A drone's cargo box hangs by four studs on its top, of which two may have to carry a hard landing alone, 103 N each; 600 are needed a year. Heights are from a metal bar under the box's 1.5 mm top skin: the skin has an 8.2 mm hole, an M3 screw comes up through the bar, the aircraft's belly begins at 4.5 mm and has a 15.5 mm hole, and a foam ring, 20 mm outside and 14 mm inside, must be pressed against the belly from below. A sprung slider 3 mm thick lies from 9 to 12 mm, with its edge 3.2 mm from the stud's axis; it can be pushed back 8 mm, must be forced aside as the box is raised, and must then snap under the stud even if the box is pushed up 1 mm too far.

The stud is a stack of diameters, so it is turned. An 8 mm spigot 1.7 mm high passes the skin and seats on the bar, metal to metal, with 0.2 mm to spare. A 20 mm flange carries the foam ring, and a 14 mm pilot centres the stud in the belly.

The neck is 6 mm wide, from 7.7 to 12 mm. That is 1.3 mm more than the slider is thick, so it snaps in even with the box pushed too high. Above it a 14 mm head ends in a cone with a 4 mm tip at 22 mm. The tip passes inside the slider's edge, and the cone pushes the slider back.

The M3 thread runs into the neck, leaving a ring of 6 by 3 mm. The slider bears on one side, up to 6.5 mm off the axis: 670 N mm of bending and 103 N of pull give about 40 MPa. In 7075 that is safe.

The model, in build123d:

```python
"""Box stud. The box hangs by four of these"""

import functools
import math
from build123d import *

TAP_DRILL = {3: 2.5, 4: 3.3}
PITCH = {2: 0.4, 3: 0.5, 4: 0.7, 5: 0.8}
BELLY_Z = 299
SHELL_T = 1.5
PLATE_T = 1.5
PLATE_Z = BELLY_Z + SHELL_T
FLOOR_Z = PLATE_Z + PLATE_T
BOX_TOP_Z = 296
SHOULDER_T = 1.5
STUD_D = 14
STUD_NECK = 6
STUD_BASE_D = 20
STUD_EDGE = 0.5
STUD_LIFT = 1.3  # a slider still enters the neck with the box pushed so far past its seat
STUD_SEAL_Z = BELLY_Z - 2
STUD_Z = BOX_TOP_Z - SHOULDER_T
STUD_SPIGOT = 8
STUD_THREAD = 9
SLIDER_T = 3
BED_T = 1.5
SLIDER_Z = FLOOR_Z + BED_T
FLIP = Rot(X=180)


def drill_depth(size, depth):
    """The tap drill goes three pitches past the thread."""
    return depth + 3 * PITCH[size]


@functools.cache
def tapped(size, depth):
    """The room of a blind tapped hole that runs down from the origin."""
    core, end = TAP_DRILL[size] / 2, drill_depth(size, depth)
    with BuildPart() as hole:
        with BuildSketch(Plane.XZ):
            Polygon((0, 0), (0, -end - core * math.tan(math.radians(20))), (core, -end), (core, -depth), (size / 2, -depth), (size / 2, 0), align=None)
        revolve(axis=Axis.Z)
    return hole.part


def stud_profile():
    """Radius and height: a spigot that seats on the bar, a flange, a pilot in the belly, a neck for the slider, a cone that pushes it aside."""
    flange, base, neck, head = SHOULDER_T + 0.2, STUD_SEAL_Z - STUD_Z, SLIDER_Z - STUD_Z - STUD_LIFT, SLIDER_Z + SLIDER_T - STUD_Z
    return [(STUD_SPIGOT / 2, 0), (STUD_SPIGOT / 2, flange), (STUD_BASE_D / 2, flange), (STUD_BASE_D / 2, base), (STUD_D / 2, base), (STUD_D / 2, neck), (STUD_NECK / 2, neck),
            (STUD_NECK / 2, head), (STUD_D / 2 - STUD_EDGE, head), (STUD_D / 2, head + STUD_EDGE), (STUD_D / 2, head + 1), (2, head + 10)]


profile = stud_profile()
with BuildPart() as stud:
    with BuildSketch(Plane.XZ):
        Polygon((0, 0), *profile, (0, profile[-1][1]), align=None)
    revolve(axis=Axis.Z)
    add(FLIP * tapped(3, STUD_THREAD), mode=Mode.SUBTRACT)

result = stud.part
```
